Ten leads with plugs already fitted leave a robot's junction cover through a notch in its rim, and the notch must be closed round them against dust and spray. The notch is 62 wide and 32 deep with R3 inner corners, in a 5 mm wall, and a flat face closes its open side; with depth taken from that rim and width from the notch's middle, the leads pass at widths 24, 12, 0, -12 and -24, with diameters 6, 7, 6, 5 and 4 at depth 10 and 8, 5, 6, 5 and 8 at depth 25. Welding fume and ozone surround it, liquid gasket may be used, and the yearly need is 300.

Plugs won't pass through lead-sized holes, so every hole must open to an edge. A flat EPDM plate does that and resists ozone. Laser cutting from 5 mm sheet, the wall's thickness, makes all ten holes and their slits without a tool.

The plate is 63 x 32.5, half a millimetre full at both sides and at the bottom of the notch, so it is squeezed in. The inner corners follow the notch's R3. A bead of liquid gasket beds it.

Each hole is 0.5 under its lead. The two rows stand in line, so one 0.3 slit from the rim serves a pair: the deeper lead goes in first, through the outer hole, and then the outer one. Five slits do for ten leads. The face across the rim covers their mouths but doesn't press their sides together: they take 5 x 0.3 = 1.5 out of the width and the notch squeezes back only 1, so unfilled about 0.1 would stay open at each, right through the plate. Each slit is therefore filled with liquid gasket along its whole length, once its leads are in and before the plate goes into the notch, which presses out the surplus. To change a lead later, its slit is cut open and filled again. The thinnest rubber at an edge is 3.75.

The part in build123d (millimetres):

```python
"""Lead grommet. Half a millimetre full on each side; x runs from the rim into the notch."""

import math
from build123d import *

X, Y, Z = Vector(1, 0, 0), Vector(0, 1, 0), Vector(0, 0, 1)
GRIP = 0.5  # a clamp's or grommet's hole is this much under its cable
EXIT_W = 34
EXIT_L = 50
JUNCTION_Y0 = -104
JUNCTION_BLOCK_AT = (120, 212)
JUNCTION_NOTCHES = [(Vector(121, JUNCTION_Y0, 133), Vector(46, 0, 52).normalized(), -Y, EXIT_W, EXIT_L), (Vector(91, JUNCTION_Y0, JUNCTION_BLOCK_AT[1]), X, -Y, 62, 32)]
NOTCH_R, RUBBER_T, SLIT = 3, 5, 0.3  # the slits are filled with liquid gasket once the leads are in
LEAD_ROWS, LEAD_PITCH, LEADS = (10, 25), 12, [(6, 7, 6, 5, 4), (8, 5, 6, 5, 8)]  # the leads' depths in the rear notch, and their diameters


def rounded(corners):
    """The circles at a polygon's corners (u, v, radius), listed anticlockwise."""
    circles = []
    for before, (u, v, r), after in zip([corners[-1], *corners], corners, [*corners[1:], corners[0]]):
        a, b = Vector(before[0] - u, before[1] - v).normalized(), Vector(after[0] - u, after[1] - v).normalized()
        centre = Vector(u, v) + (a + b) * (r / abs(a.cross(b).Z))
        circles.append((centre.X, centre.Y, math.copysign(r, b.cross(a).Z)))
    return circles


def outline(circles, inset=0):
    """The face inside a string drawn anticlockwise round circles (u, v, radius); a negative radius makes a hollow."""
    if len(circles) == 1:
        return Face(Wire.make_circle(circles[0][2] - inset, Plane(Vector(*circles[0][:2]))))
    pairs = list(zip(circles, [*circles[1:], circles[0]]))
    ways = [math.atan2(b[1] - a[1], b[0] - a[0]) - math.asin((b[2] - a[2]) / math.dist(a[:2], b[:2])) for a, b in pairs]

    def touch(circle, way):
        return Vector(circle[0] + (circle[2] - inset) * math.sin(way), circle[1] - (circle[2] - inset) * math.cos(way))

    edges = []
    for (a, b), come, go in zip(pairs, [ways[-1], *ways], ways):
        turn = (go - come) % math.tau - (math.tau if a[2] < 0 else 0)
        if a[2] != inset:
            edges.append(Edge.make_three_point_arc(touch(a, come), touch(a, come + turn / 2), touch(a, go)))
        edges.append(Edge.make_line(touch(a, go), touch(b, go)))
    return Face(Wire(edges))


def block(x0, x1, y0, y1, z0, z1):
    return Solid.make_box(x1 - x0, y1 - y0, z1 - z0, Plane((x0, y0, z0)))


def rod(d, at, way, length):
    return Solid.make_cylinder(d / 2, length, Plane(at, z_dir=way))


def cut(*solids):
    add(list(solids), mode=Mode.SUBTRACT)


def rubber_plate(circles, holes, thickness=RUBBER_T):
    """A grommet of sheet rubber, tight on each cable (u, v, diameter); the holes are slit to its edge, so that it opens round a finished harness."""
    with BuildPart() as plate:
        extrude(outline(circles), thickness, dir=Z)
        for u, v, d in holes:
            cut(rod(d - GRIP, (u, v, 0), Z, thickness), block(u - 100, u, v - SLIT / 2, v + SLIT / 2, 0, thickness))
    return plate.part


*_, width, depth = JUNCTION_NOTCHES[1]
half, holes = width / 2 + 0.5, [(deep, LEAD_PITCH * (2 - k), d) for deep, row in zip(LEAD_ROWS, LEADS) for k, d in enumerate(row)]

result = rubber_plate(rounded([(0, -half, 0.5), (depth + 0.5, -half, NOTCH_R), (depth + 0.5, half, NOTCH_R), (0, half, 0.5)]), holes)
```
